Please design the upper deck of a multirotor's hub, 50 a year. Datum: hub centre, nose to -y, arms every 60° from +x; mm.

- Arm clamps at radii 110 and 180: M4 screws 19.5 either side of the arm's line; M4 locating screw on that line at 110.
- Posts: M4, radius 172, midway between arms.
- Battery tray: M4 at (±85, ±72).
- Cases: M3 at (±102.5, ±52), (±153.5, ±52).
- Power sockets: M3 at (50, 126.5), (50, 161.5), (±17.5, 228).
- Mast: M3 at (±30, -205), 3.7 peg at (14, -205).
- Damper balls: 7 mm necks grooved for 2 mm sheet, at (±52, -134), (±52, -170).

A hexagonal board below, 130 across flats facing ±y, must lift out through the middle, past 1 mm rubber trim on the opening's edge. Fingers must reach plugs near (0, ±102). M3 screws go in from above, with no access beneath. In a hard landing an arm loads its outer clamp with 1,840 N, shared with the lower deck.

The dampers' grooves settle the thickness at 2 mm. With clamp loads near 2 kN on so thin a sheet, I take 7075-T6. It is a flat part with some sixty holes, so it is laser-cut and needs no tooling.

The outline is a hexagon with flats 180 mm from the centre, 8 mm beyond the posts' centres. Its corners are clipped at 191 mm, 11 mm beyond the outer clamp screws. Two tapered tabs reach only as far as their loads need: to y = -216 for the mast and to y = 240 for the rear socket.

A 190 by 138 mm window, 188 by 136 mm inside its trim, lets the board out with 3 mm to spare at its front and rear flats. Two 40 by 30 mm windows give fingers access to the plugs. M4 holes are 4.5 mm. M3 positions get 4.2 mm holes for pressed-in nuts, because nobody can hold a loose nut underneath. The peg's hole is 4 mm. An oval window lies on each arm's line between the clamps.

The part in CadQuery (millimetres):

```python
"""Upper plate."""

import math
import cadquery as cq

ARM_ANGLES = range(0, 360, 60)  # from +x
BAY_ANGLES = range(30, 360, 60)  # the bays between the arms
CLEAR = {3: 3.4, 4: 4.5}  # clearance holes for M3 and M4
CLINCH = {3: (4.2, 6.3, 1.5), 4: (5.4, 7.9, 2)}
ROOT_CLAMP = (8, 49, 39, 4, 1)
ROOT_CLAMP_R = (110, 180)
PLATE_T, PLATE_FLAT, PLATE_TIP, PLATE_CORNER = 2, 180, 191, 10
ARM_WINDOW, ARM_WINDOW_R = (40, 22), 140
UPPER_WINDOW = (190, 138, 30)
FINGER_WINDOW, FINGER_WINDOW_Y = (40, 30, 8), 102  # one over the front plug, one over the rear plug
POST_R = 172
NOSE_TAB, TAIL_TAB = (90, 80, -216), (100, 50, 240)  # for the mast and the rear power socket: width at the root, width and y at the end
MAST_Y = -205
MAST_SCREWS = 60
PEG_X = 14
PEG_HOLE = 4
UNIT_SCREWS = 51
UNIT_AT = [(128, 52), (128, -52), (-128, -52), (-128, 52)]
PILOT_Y = -152
DAMPER_NECK = 7
DAMPER_GRID = (104, 36)
MAIN_AT = (50, 144)
MAIN_SCREWS = 35
KEY_Y = 228
TRAY_GRID = (170, 144)


def grid(x, y):
    return [(i * x / 2, j * y / 2) for i in (-1, 1) for j in (-1, 1)]


def turned(angle, x, y=0):
    c, s = math.cos(math.radians(angle)), math.sin(math.radians(angle))
    return (x * c - y * s, x * s + y * c)


def clamp_screws(sizes, radii, angles, *sides):
    return [turned(a, r, s * sizes[2] / 2) for a in angles for r in radii for s in sides]


ROOT_SCREWS = clamp_screws(ROOT_CLAMP, ROOT_CLAMP_R, ARM_ANGLES, -1, 1)
ROOT_LOCATORS = [turned(a, ROOT_CLAMP_R[0]) for a in ARM_ANGLES]
POSTS = [turned(a, POST_R) for a in BAY_ANGLES]
UNIT_HOLES = [(x + s * UNIT_SCREWS / 2, y) for x, y in UNIT_AT for s in (-1, 1)]
MAIN_HOLES = [at for s in (-1, 1) for at in ((MAIN_AT[0], MAIN_AT[1] + s * MAIN_SCREWS / 2), (s * MAIN_SCREWS / 2, KEY_Y))]
MAST_HOLES = [(s * MAST_SCREWS / 2, MAST_Y) for s in (-1, 1)]
UPPER_NUTS = UNIT_HOLES + MAIN_HOLES + MAST_HOLES
DAMPERS = [(x, PILOT_Y + y) for x, y in grid(*DAMPER_GRID)]


def hexagon(apothem):
    return cq.Workplane("XY").polygon(6, 2 * apothem / math.cos(math.pi / 6)).extrude(PLATE_T)


def hub(flat, tip, corner):
    """A hexagon with a flat to each bay and a clipped corner to each arm."""
    clip = hexagon(tip).rotate((0, 0, 0), (0, 0, 1), 30)
    return hexagon(flat).intersect(clip).edges("|Z").fillet(corner)


def plate_blank():
    return (
        hub(PLATE_FLAT, PLATE_TIP, PLATE_CORNER)
        .polarArray(ARM_WINDOW_R, 0, 360, 6)
        .slot2D(*ARM_WINDOW)
        .cutBlind(PLATE_T)
        .pushPoints(ROOT_SCREWS + POSTS)
        .circle(CLEAR[4] / 2)
        .cutBlind(PLATE_T)
    )


def window(width, height, corner):
    return cq.Workplane("XY").rect(width, height).extrude(PLATE_T).edges("|Z").fillet(corner)


plate = plate_blank()
for root, end, y in (NOSE_TAB, TAIL_TAB):
    s = math.copysign(1, y)
    tab = (
        cq.Workplane("XY")
        .polyline([(-s * root / 2, s * PLATE_FLAT), (s * root / 2, s * PLATE_FLAT), (s * end / 2, y), (-s * end / 2, y)])
        .close()
        .extrude(PLATE_T)
    )
    plate = (
        plate.union(tab)
        .edges("|Z")
        .filter(lambda e: s * e.Center().y > PLATE_FLAT - 1 and abs(e.Center().x) < root / 2 + 1)
        .fillet(PLATE_CORNER / 2)
    )

plate = plate.cut(window(*UPPER_WINDOW))
for y in (-FINGER_WINDOW_Y, FINGER_WINDOW_Y):
    plate = plate.cut(window(*FINGER_WINDOW).translate((0, y, 0)))

for places, d in ((DAMPERS, DAMPER_NECK), (ROOT_LOCATORS + grid(*TRAY_GRID), CLEAR[4]), (UPPER_NUTS, CLINCH[3][0]), ([(PEG_X, MAST_Y)], PEG_HOLE)):
    plate = plate.pushPoints(places).circle(d / 2).cutBlind(PLATE_T)

result = plate
```
